Please design the middle post of a rover's bumper. It ties an upper and a lower rail together. Both rails are stainless 304 tube, 18 mm outside with a 2 mm wall. They are horizontal here and parallel, one above the other, with 92 mm between their axes. Each rail comes in two halves whose ends meet exactly at this post.

The fully laden rover can push with 1,300 N against an obstacle that touches one rail only. Count on half of that, 650 N, crossing the post to the other rail. It lives outdoors in rain and mud. Yearly need: 120.

A post between two 304 tubes is easiest to weld and buy if it is the same tube, so it is sawn from 18 × 2 mm stock. Both ends are coped to a radius of 9.1 mm, which seats them on the rails with 0.1 mm to spare. Each cope straddles the place where the rail's halves meet, so its weld ties both halves to the post.

A full cope would end in two feather edges that burn away under the torch. The tube is therefore cut off 3 mm short of each rail's axis, 86 mm long in all, and its tips are about 0.4 mm thick.

With 650 N crossing from rail to rail, the post bends most where the cope begins, 36.9 mm from its middle: 650 × 36.9 / 363 mm³ = 66 MPa. The tube is far from its limit.

The part in build123d (millimetres):

```python
"""Bumper upright."""

from functools import cache
from build123d import *

WELD_GAP = 0.1
BUMPER_H = 92
TUBE_D = 18
TUBE_WALL = 2
COPE = 3  # a coped end stops this far from the axis of the tube that it meets


def outline(corners, plane=Plane.XY):
    """A closed sketch through corners (x, y); a third number rounds the corner, or chamfers it if it is negative."""
    if sum(a[0] * b[1] - b[0] * a[1] for a, b in zip(corners, [*corners[1:], corners[0]])) < 0:
        corners = corners[::-1]
    with BuildSketch(plane) as shape:
        Polygon(*[c[:2] for c in corners], align=None)
        for x, y, size in (c for c in corners if len(c) > 2):
            corner = shape.vertices().sort_by_distance((x, y))[0]
            fillet(corner, size) if size > 0 else chamfer(corner, -size)
    return shape.sketch


def section(corners):
    """Half the section of a round piece, from corners (diameter, z)."""
    return outline([(d / 2, *rest) for d, *rest in corners], Plane.XZ)


def ring(inside, outside, z0, z1):
    return section([(inside, z0), (outside, z0), (outside, z1), (inside, z1)])


@cache
def make_bumper_upright():
    with BuildPart() as upright:
        revolve(ring(TUBE_D - 2 * TUBE_WALL, TUBE_D, COPE - BUMPER_H / 2, BUMPER_H / 2 - COPE), Axis.Z)
        with Locations(*[Location((0, 0, s * BUMPER_H / 2), (90, 0, 0)) for s in (-1, 1)]):
            Cylinder(TUBE_D / 2 + WELD_GAP, TUBE_D + 2, mode=Mode.SUBTRACT)
    return upright.part


result = make_bumper_upright()
```
